- Carries three batteries as one pack, which is built outside a machine and slid in from the rear.
- Datum: centre of the middle battery; distances rearward.
- Each battery weighs 24 kg. The cases are 258 mm wide and stand in a row at 168.4 mm pitch. Foam pads, 5 mm thick and 24 mm high, go along both sides.
- The pack slides on two plastic strips, each 24 mm wide, 55 mm left and right of the centre.
- Posts in the machine leave 282 mm of width. On one side a soft hose comes to 138 mm from the centre.
- Two M8 rods hold the batteries down, 266 mm ahead of and behind the datum.
- Two M8 screws fix the pack to the frame, at 266 mm, 55 mm each side.
- At each rod a loose steel bar, 160 mm wide, 28.6 mm long and 8 mm thick, is pushed against the end of the row and clamped onto the tray by a nut. The fixing screws pass through the rear bar.
- Damp air, possible acid traces. 300 a year.

The tray has to be low, stiff enough to be dragged with 72 kg on it, and narrow enough for the posts. A channel folded from 2 mm S235 does this, and powder coat protects it.

Inside it is 268 mm wide: the 258 mm cases and a 5 mm pad on each side. Outside it is 272 mm, which leaves 5 mm to each post and 2 mm to the hose. The sides are 30 mm high and back the pads.

Between strip and case edge the floor overhangs by 62 mm. The batteries press with 706 / (258 × 504) = 0.0054 MPa, so the sheet bends with 0.0054 × 62² / 2 / (2² / 6) = 16 MPa.

At the rear a tongue, 160 mm wide, reaches past the last battery. It holds the rear rod and both fixing screws where a spanner gets at them. The rods are welded into 8.2 mm holes.

The model, in build123d:

```python
"""Battery tray. The origin is on its underside, 440 mm ahead of the middle battery's centre; y runs rearward, z up."""

import math
from build123d import *

BATTERY = (260, 168, 210)
TRAY_T = 2
TRAY_H = 30
ROD_Y = (174, 706)
BATTERY_STOP, TRAY_PAD = (160, 28.6), (500, 24, 5)  # foam pads take up the scatter of the batteries' width
GLIDE_X = 55
TRAY_Y = (160, 690)
Z = Vector(0, 0, 1)
SIDES = (-1, 1)
TAP = "tap"
FINE = "fine"
PITCH = {3: 0.5, 4: 0.7, 5: 0.8, 6: 1, 8: 1.25, 12: 1.5, 16: 1.5, 20: 1.5, 22: 1.5, 24: 1.5, 30: 1.5}
FINE_PITCH = 1


def tap_sizes(d, kind=TAP):
    """The pitch of a thread, and its drill."""
    pitch = FINE_PITCH if kind == FINE else PITCH[d]
    return pitch, round(d - pitch + 0.01, 1)


def tan(degrees):
    return math.tan(math.radians(degrees))


def outline(corners, inset=0):
    """A face through corners (u, v) or (u, v, radius), with all its edges moved in by inset."""
    points = [Vector(c[0], c[1]) for c in corners]
    sense = math.copysign(1, sum(a.cross(b).Z for a, b in zip(points, points[1:] + points[:1])))
    edges, ends = [], []
    for k, point in enumerate(points):
        before, after = (point - points[k - 1]).normalized(), (points[(k + 1) % len(points)] - point).normalized()
        point += Z.cross(before + after) * (sense * inset / (1 + before.dot(after)))
        turn = math.atan2(before.cross(after).Z, before.dot(after))
        radius = corners[k][2] - math.copysign(1, turn) * sense * inset if corners[k][2:] and corners[k][2] else 0
        run = max(radius, 0) * math.tan(abs(turn) / 2)
        ends.append((point - before * run, point + after * run))
        if run:
            edges.append(Edge.make_tangent_arc(ends[-1][0], before, ends[-1][1]))
    edges += [Edge.make_line(a[1], b[0]) for a, b in zip(ends, ends[1:] + ends[:1]) if (a[1] - b[0]).length > 1e-6]
    face = Face(Wire(edges))
    return face if face.normal_at().Z > 0 else -face


def mirrored(half):
    """The corners of a symmetric outline, from those of its +u half."""
    return [*half, *((-c[0], *c[1:]) for c in half[::-1] if c[0])]


def bores(holes):
    """Cutters for holes (mouth, diameter, depth) that go in against the mouth's z. TAP or FINE after the depth: threaded so far, over a deeper pilot."""
    cutters = []
    for mouth, d, depth, *kind in holes:
        section = [(0, 2), (d / 2, 2), (d / 2, -depth), (0, -depth)]
        if kind in ([TAP], [FINE]) and d <= 12:
            pitch, drill = tap_sizes(d, *kind)
            core, floor = drill / 2, -depth - 2.5 * pitch
            section[3:] = [(core, -depth), (core, floor), (0, floor - core * tan(31))]
        cutters.append(turned(section).moved(mouth))
    return cutters


def chamfered(corners):
    """The points of an outline whose corners (u, v, size) are chamfered."""
    points = []
    for k, (u, v, *size) in enumerate(corners):
        ways = [(Vector(*corners[j % len(corners)][:2]) - Vector(u, v)).normalized() for j in (k - 1, k + 1)]
        points += [(u + way.X * size[0], v + way.Y * size[0]) for way in ways] if size else [(u, v)]
    return points


def turned(section):
    """A body of revolution about z, from its half section (r, z) or (r, z, chamfer)."""
    return Solid.revolve(Plane.XZ * outline(chamfered(section)), 360, Axis.Z)


def strip(path, thickness, radius):
    """The section of a bent sheet: one face runs along the path, the metal lies on its left."""
    points, near, far = [Vector(p) for p in path], [], []
    for k, point in enumerate(points):
        before = (point - points[k - 1] if k else points[1] - point).normalized()
        after = (points[k + 1] - point).normalized() if k + 1 < len(points) else before
        turn = before.cross(after).Z
        other = point + Z.cross(before + after) * (thickness / (1 + before.dot(after)))
        radii = (0, 0) if abs(turn) < 1e-9 else (radius + thickness, radius) if turn > 0 else (radius, radius + thickness)
        near.append((point.X, point.Y, radii[0]))
        far.append((other.X, other.Y, radii[1]))
    return outline(near + far[::-1])


def both(x, *rest):
    return [(side * x, *rest) for side in SIDES]


PACK_FEET = both(GLIDE_X, ROD_Y[1])
CASE_HALF = BATTERY[0] / 2 - 1  # the cases are narrower than their lids

half, tongue = CASE_HALF + TRAY_PAD[2] + TRAY_T, ROD_Y[1] + BATTERY_STOP[1] / 2
with BuildPart() as tray:
    with BuildSketch(Plane.XZ.offset(-TRAY_Y[1])):
        add(strip([(-half, TRAY_H), (-half, 0), (half, 0), (half, TRAY_H)], TRAY_T, TRAY_T))
    extrude(amount=TRAY_Y[1] - TRAY_Y[0])
    with BuildSketch():
        add(outline(mirrored([(BATTERY_STOP[0] / 2, TRAY_Y[1]), (BATTERY_STOP[0] / 2, tongue, 4)])))
    extrude(amount=TRAY_T)
    add(bores([*((Pos(0, y, TRAY_T), 8.2, TRAY_T) for y in ROD_Y), *((Pos(*foot, TRAY_T), 9, TRAY_T) for foot in PACK_FEET)]), mode=Mode.SUBTRACT)

result = tray.part
```
